The middle housing of a joint motor joins a rear plate to a front ring, both 57 mm across, with seams 28.8 mm apart. Heights in mm run forward from the rear seam.

From the rear come a plate spigot of 49.57 mm, 1.2 high; six M2 screws on 53 mm, from 30°; two 2 mm dowels on 52 mm at 0° and 190°, standing 3 mm proud; and a rotor 49 mm across, reaching from 1.6 to 14.5.

From the front come a ring gear, 47.98 mm across, resting at 20.2 and 6.4 wide; two 2 × 8 mm key pins on 48.4 mm at 45° and 225°; a ring spigot of 47.95 mm; and six M2 screws on 53 mm, from 0°. A bearing 37 mm outside and 4 mm wide starts at 15.1.

From the side, at 180° and a height of 6.1, comes an M1.6 × 3 screw that closes a service hole.

The bearing brings 560 N radially, the ring gear 6.3 N m. Gear grease must stay off the motor. Mass matters. We need 10,000 a year.

Gear and bearing must run true to each other, so I turn their 48 mm and 37.02 mm seats in one chucking, from 6061-T6 tube. The barrel is then milled and tapped from both ends and anodised.

A cross wall separates grease from motor. It is 1.4 mm thick, with a deeper boss of 40 mm round the bearing. Behind the ring gear a space 1.3 mm high stores grease.

The motor bore is 49.6 mm, 0.3 mm clear of the rotor. Its 3.7 mm wall is needed only where the screws bite. Between the two sets of threads I undercut it to 54.6 mm over 7.4 mm, which leaves 1.2 mm and saves about 8 g.

The wall is too thin for closed dowel holes, so the dowels run in grooves open to the bore, with 1.45 mm of metal outside them. The spigot does the centring; the dowels only set the angle. An M1.6 service hole enters from the side.

The part in CadQuery (millimetres):

```python
"""Barrel."""

from math import dist

import cadquery as cq

BODY_D = 57
COVER_H = 6.6
PLATE_H = 4.8
BARREL_H = 28.8
FRONT_H = 4.8
EDGE = 0.3  # outer edges and lead-ins
BREAK = 0.2
SEAM = 0.1
BOND_PLAY = 0.02  # H7 seats of outer rings and ring gear; retaining compound holds them when the aluminium warms
Z_PLATE = COVER_H
Z_BARREL = Z_PLATE + PLATE_H
Z_FRONT = Z_BARREL + BARREL_H
Z_FACE = Z_FRONT + FRONT_H
PITCH = {1.6: 0.35, 2: 0.4, 2.5: 0.45, 3: 0.5}
CASE_M, CASE_PCD, CASE_SCREWS = 2, 53, 6
CASE_THREAD = 5
PLUG_M = 1.6
Z_PLUG = 17.5
DOWEL_SLIP = 2.1
DOWEL_PROUD = 3
DOWEL_PCD = 52
DOWEL_ANGLES = (0, 190)  # not opposite, so that plate and barrel fit one way only
KEY_D = 2
MOUNT_ANGLE = 30
LIP_T = 1.5
OUT_W = 5
BACK_OD = 37
BACK_W = 4
STOP_T = 0.5
Z_SNAP = Z_FACE - LIP_T
Z_OUT_BEARING = Z_SNAP - OUT_W
CAGE_L = 8
SHIM_T = 0.2
END_PLAY = 0.1
RING_OD = 48
RING_W = 6.4
RING_KEY_PCD = 48.4
RING_KEY_ANGLE = 45
SHOULDER_T = 0.5
HUB_RECESS = 1
Z_WEB = Z_OUT_BEARING - SHOULDER_T
Z_POST = Z_WEB + HUB_RECESS - CAGE_L - 2 * SHIM_T - END_PLAY
Z_STOP = Z_OUT_BEARING - STOP_T
Z_RING = Z_STOP - RING_W
Z_BACK_BEARING = Z_POST - BACK_W
MOTOR_BORE, WALL_T, WALL_BOSS_D = 49.6, 1.4, 40
GREASE_BORE = 45.5
GREASE_ROOM_H = 1.3
UNDERCUT_D, UNDERCUT_W, Z_UNDERCUT = 54.6, 7.4, 18.8
Z_WALL = Z_RING - GREASE_ROOM_H


def profile(base, *corners):
    """Points (radius, height above base) of a turned section, from corners (diameter, level, chamfer)."""
    plain = [(corner[0] / 2, corner[1] - base) for corner in corners]
    points = []
    for k, (here, corner) in enumerate(zip(plain, corners)):
        if len(corner) == 2:
            points.append(here)
            continue
        for there in (plain[k - 1], plain[(k + 1) % len(plain)]):
            points.append(tuple(a + (b - a) * corner[2] / dist(here, there) for a, b in zip(here, there)))
    return [(round(r, 4), round(z, 4)) for r, z in points]


def radial_slots(z, diameter, angles, width, length=10):
    """Two round-ended slots that run inward from a circle."""
    first, second = angles
    return (
        cq.Workplane("XY", origin=(0, 0, z))
        .polarArray((diameter - length) / 2, first, second - first, 2, fill=False)
        .slot2D(length + width, width)
    )


def drilled_depth(size, thread):
    return thread + 2 * PITCH[size]


def tapped_holes(body, plane, first=0):
    """Tapped holes for the case screws, down from a plane."""
    return (
        body.copyWorkplane(cq.Workplane(plane))
        .polarArray(CASE_PCD / 2, first, 360, CASE_SCREWS)
        .cskHole(CASE_M, CASE_M + 2 * SEAM, 90, depth=CASE_THREAD)
        .polarArray(CASE_PCD / 2, first, 360, CASE_SCREWS)
        .hole(CASE_M - PITCH[CASE_M], drilled_depth(CASE_M, CASE_THREAD))
    )


BARREL_PROFILE = profile(
    Z_BARREL, (MOTOR_BORE, Z_BARREL, EDGE), (BODY_D, Z_BARREL, SEAM), (BODY_D, Z_FRONT, SEAM), (RING_OD, Z_FRONT, EDGE),
    (RING_OD, Z_RING), (GREASE_BORE, Z_RING), (GREASE_BORE, Z_WALL), (BACK_OD + BOND_PLAY, Z_WALL, EDGE),
    (BACK_OD + BOND_PLAY, Z_BACK_BEARING), (MOTOR_BORE, Z_BACK_BEARING))
RING_KEYS = (RING_KEY_ANGLE, RING_KEY_ANGLE + 180)

body = cq.Workplane("XZ").polyline(BARREL_PROFILE).close().revolve(360, (0, 0, 0), (0, 1, 0))

# lightens the wall round the bearing's seat
body = body.cut(
    cq.Workplane("XY").circle(MOTOR_BORE / 2).circle(WALL_BOSS_D / 2).extrude(Z_WALL - WALL_T - Z_BARREL)
)

# lightens the wall between the screws
body = body.cut(
    cq.Workplane("XY", origin=(0, 0, Z_UNDERCUT - Z_BARREL)).circle(UNDERCUT_D / 2).extrude(UNDERCUT_W)
)

body = body.cut(radial_slots(Z_RING - Z_BARREL, RING_KEY_PCD, RING_KEYS, KEY_D).extrude(BARREL_H))

body = tapped_holes(body, cq.Plane((0, 0, BARREL_H), (1, 0, 0), (0, 0, 1)))
body = tapped_holes(body, cq.Plane((0, 0, 0), (1, 0, 0), (0, 0, -1)), MOUNT_ANGLE)

# The spigot centres the barrel; the dowels only clock it, in grooves that are open to the bore
body = body.cut(radial_slots(0, DOWEL_PCD, DOWEL_ANGLES, DOWEL_SLIP).extrude(DOWEL_PROUD + BREAK))

result = body.cut(
    cq.Workplane("YZ", origin=(-BODY_D / 2, 0, Z_PLUG - Z_BARREL))
    .circle(PLUG_M / 2)
    .extrude(BODY_D - MOTOR_BORE)
)
```
